- Right end wall of a lift-off hood. The hood is set down behind its fixing, then pushed forward to lock.
- Datum: axis of a shoulder screw, where it stands on the base ledge; y positive to the rear, z up.
- Screw: shoulder 5.5 diameter and 2 high, head 8.5 diameter, 12 inboard of the outer face.
- The base ledge runs from y -10 to 194 at z 0.
- Hood shell, 1.5 mm steel, inner faces: rear y 202.5; roof z 214.5; front leaning from y -36 at z 88.5 to y -14 at the roof. The two upper corners are R28.5 inside. A lip under the front reaches y -20 at z 87.
- A black trim piece fills the space below the lip. Its rear edge runs from y -21.3, z 0 to y -6.1, z 86.2, with an R10 top corner.
- A rear panel, fitted last, stops the hood sliding back.
- Hood under 5 kg, lifted by hand; 300 a year.

Service staff should free the hood without reaching inside, so the fixing is a slot that is open at the front.

I cut the cheek from 1.5 mm DC01, the shell's thickness, weld it inside the shell and powder coat the whole. One 22 mm flange, bent inward at the bottom, rests on the base ledge and holds the slot.

The slot is 6.5 mm wide for the 5.5 mm shoulder, and its mouth flares to 10.6 mm so the screw finds its way in. The flange starts 10 mm ahead of the screw's axis. The head's radius is 4.25 mm, so 14.25 mm of travel clears it and a 15 mm slide is enough. The 2 mm shoulder leaves 0.5 mm of play over the sheet, so the hood slides without loosening the screw.

The front edge follows the black trim with a gap of 0.8 mm, slightly more at the rounded corner, so paint and tolerances don't make them bind.

The model, in FreeCAD:

```python
"""Hood cheek right. The brief's datum, the screw's axis on the base ledge, lies at x 228, y 376, z 116 here."""

from math import cos, radians, sin, tan

import FreeCAD as App
import Part
from FreeCAD import Vector

W, D, H = 480, 580, 332
T, CORNER_R = 1.5, 30
SEAM_Z = 116
HOOD_Z = 203
FACE_Y, LEAN = 323, 10  # the hood's front face, carried down to SEAM_Z, and how many degrees it leans back
BAND = 32
BAND_END_R = 10
LIP = 18
LEDGE = 22
LEDGE_X = 228
REAR_LEDGE = (366, 570)
KEYHOLE_Y = 376
KEYHOLE_SLIDE = 15
SHOULDER_D = 5.5


def face_y(z, behind=0):
    return FACE_Y + (z - SEAM_Z) * tan(radians(LEAN)) + behind / cos(radians(LEAN))


UP = Vector(0, 0, 1)
HOOD = [(D, SEAM_Z), (D, H, CORNER_R), (face_y(H), H, CORNER_R), (face_y(HOOD_Z), HOOD_Z, 2 * T), (face_y(HOOD_Z) + LIP, HOOD_Z)]


def outline(corners):
    """A face through corners (x, y, z) or (x, y, z, radius)."""
    points = [Vector(*c[:3]) for c in corners]
    bends = []
    for i, p in enumerate(points):
        if len(corners[i]) == 3:
            bends.append([p])
            continue
        radius = corners[i][3]
        a = (points[i - 1] - p).normalize()
        b = (points[(i + 1) % len(points)] - p).normalize()
        half = a.getAngle(b) / 2
        middle = p + (a + b).normalize() * (radius / sin(half) - radius)
        bends.append([p + a * (radius / tan(half)), middle, p + b * (radius / tan(half))])
    edges = []
    for last, bend in zip(bends[-1:] + bends, bends):
        edges.append(Part.LineSegment(last[-1], bend[0]).toShape())
        if len(bend) == 3:
            edges.append(Part.Arc(*bend).toShape())
    return Part.Face(Part.Wire(edges))


def inset(corners):
    """The corners of a section's inner face."""
    ways = [(Vector(*b[:2]) - Vector(*a[:2])).normalize() for a, b in zip(corners, corners[1:])]
    inner = []
    for corner, a, b in zip(corners, ways[:1] + ways, ways + ways[-1:]):
        p = Vector(*corner[:2]) + UP.cross(a + b) * (T / (1 + a.dot(b)))
        inner.append((p.x, p.y, *[r - T for r in corner[2:]]))
    return inner


def ledge(sheet, span, z):
    """Bends a ledge inwards from the sheet's lower edge, with a relief at each end."""
    start, end = span
    outer, root = W / 2, 3 * T
    relief = Part.makeBox(T, end - start + 2 * T, root, Vector(outer - T, start - T, z))
    shape = outline([
        (outer, start, z + root),
        (outer, start, z, 2 * T),
        (outer - LEDGE, start, z),
        (outer - LEDGE, start, z + T),
        (outer - T, start, z + T, T),
        (outer - T, start, z + root),
    ])
    return sheet.cut(relief).fuse(shape.extrude(Vector(0, end - start, 0))).removeSplitter()


profile = [*inset(HOOD), HOOD[-1], (face_y(HOOD_Z, BAND), HOOD_Z, BAND_END_R), (face_y(SEAM_Z, BAND), SEAM_Z)]
cheek = outline([(W / 2 - T, *c) for c in profile]).extrude(Vector(T, 0, 0))
cheek = ledge(cheek, REAR_LEDGE, SEAM_Z)

# an open slot: the hood is set down, then pushed forward under the screw's head
slot_w = SHOULDER_D + 1
slot = Part.makeBox(slot_w, KEYHOLE_SLIDE + 2, T, Vector(LEDGE_X - slot_w / 2, KEYHOLE_Y - KEYHOLE_SLIDE - 1, SEAM_Z))
slot_end = Part.makeCylinder(slot_w / 2, T, Vector(LEDGE_X, KEYHOLE_Y + 1, SEAM_Z))
m = (SHOULDER_D + 2) * sin(radians(45))
mouth = outline([
    (LEDGE_X + m, REAR_LEDGE[0], SEAM_Z),
    (LEDGE_X, REAR_LEDGE[0] + m, SEAM_Z),
    (LEDGE_X - m, REAR_LEDGE[0], SEAM_Z),
    (LEDGE_X, REAR_LEDGE[0] - m, SEAM_Z),
]).extrude(Vector(0, 0, T))
cheek = cheek.cut(slot.multiFuse([slot_end, mouth]).removeSplitter())

result = cheek.removeSplitter()
Part.show(result)
```
